Two quick-release pins on a nose gear's steering hang on 1 mm wire lanyards, and this bracket gives both lanyards a fixed end. It bolts to a flat lug by two M5 bolts 20 mm apart. A steering post with a 34 mm collar stands on the same face, its centre midway between the bolts and 22 mm from their line. Near full lock a steering link sweeps across there, 27 mm above the lug's face, and the bracket must stay under it. Wire ends should be held clear of the lug, on the side away from the post. The load is a hand's tug, in rain, slush and vibration. The yearly need is 40.

With so little load, one bent strip is enough. I mill its outline from 3 mm stainless steel 304, which needs no coating where wire rubs on it, bend it on a brake and deburr the edges.

The strip is 32 mm wide, with two 5.5 mm holes 7 mm from the foot's edge. That edge would run 2 mm into the post's collar, so a shallow arc of 17.5 mm radius is cut out and leaves 0.5 mm of room.

Past the bolt heads the strip rises at 15° and then turns up into a 19 mm lip, about 33 mm from the bolts. The lip's top stands 24.7 mm above the lug's face, which leaves 2.3 mm under the steering link, so the lip can't grow much. A 4 mm eye, 6 mm below the lip's top, takes both lanyards. The inside bend radii are 3 mm, one thickness, so the sheet doesn't crack.

CAD program (FreeCAD, mm):

```python
"""Stowage bracket. The lanyards of towing pin and lock pin are tied to its eye. Its foot lies on z = 0 and rises along X."""

from math import cos, radians, sin, tan

import FreeCAD as App
import Part
from FreeCAD import Vector

BOLT_HOLE = 5.5
SHEET = 3
POST = (52, 59)
BRACKET_BOLTS = [(42, 81), (62, 81)]
POST_SEAT = 35
BRACKET_W, BRACKET_EDGE, BRACKET_FOOT, BRACKET_SLANT, BRACKET_LEAN, BRACKET_LIP = 32, 7, 19, 22, 15, 19
BRACKET_NOTCH, LANYARD_EYE = (POST[1] - BRACKET_BOLTS[0][1] + BRACKET_EDGE, 0), (4, 6)  # the notch goes round the post's collar


def polar(r, angle, centre=(0, 0)):
    return centre[0] + r * cos(radians(angle)), centre[1] + r * sin(radians(angle))


kink = (BRACKET_FOOT, 0)
corner = polar(BRACKET_SLANT, BRACKET_LEAN, kink)
tip = polar(BRACKET_LIP, 90, corner)

# the bends on the upper side of the sheet
inner_kink = (kink[0] - SHEET * tan(radians(BRACKET_LEAN / 2)), SHEET)
inner_x = corner[0] - SHEET
inner_corner = (inner_x, SHEET + (inner_x - inner_kink[0]) * tan(radians(BRACKET_LEAN)))

outline = [(0, 0), kink, corner, tip, (inner_x, tip[1]), inner_corner, inner_kink, (0, SHEET), (0, 0)]
profile = Part.makePolygon([Vector(x, -BRACKET_W / 2, z) for x, z in outline])
bracket = Part.Face(profile).extrude(Vector(0, BRACKET_W, 0))
for (x, z), radius in [
    (kink, 2 * SHEET),
    (corner, 2 * SHEET),
    (inner_kink, SHEET),
    (inner_corner, SHEET),
]:
    bend = min(bracket.Edges, key=lambda edge: edge.CenterOfMass.distanceToPoint(Vector(x, 0, z)))
    bracket = bracket.makeFillet(radius, [bend])

bolt_pitch = BRACKET_BOLTS[1][0] - BRACKET_BOLTS[0][0]
bolt_holes = [
    Part.makeCylinder(BOLT_HOLE / 2, SHEET, Vector(BRACKET_EDGE, y, 0))
    for y in (-bolt_pitch / 2, bolt_pitch / 2)
]
notch = Part.makeCylinder(POST_SEAT / 2, SHEET, Vector(*BRACKET_NOTCH, 0))
eye = Part.makeCylinder(
    LANYARD_EYE[0] / 2, SHEET, Vector(tip[0], 0, tip[1] - LANYARD_EYE[1]), Vector(-1, 0, 0)
)

result = bracket.cut(bolt_holes + [notch, eye])
Part.show(result)
```
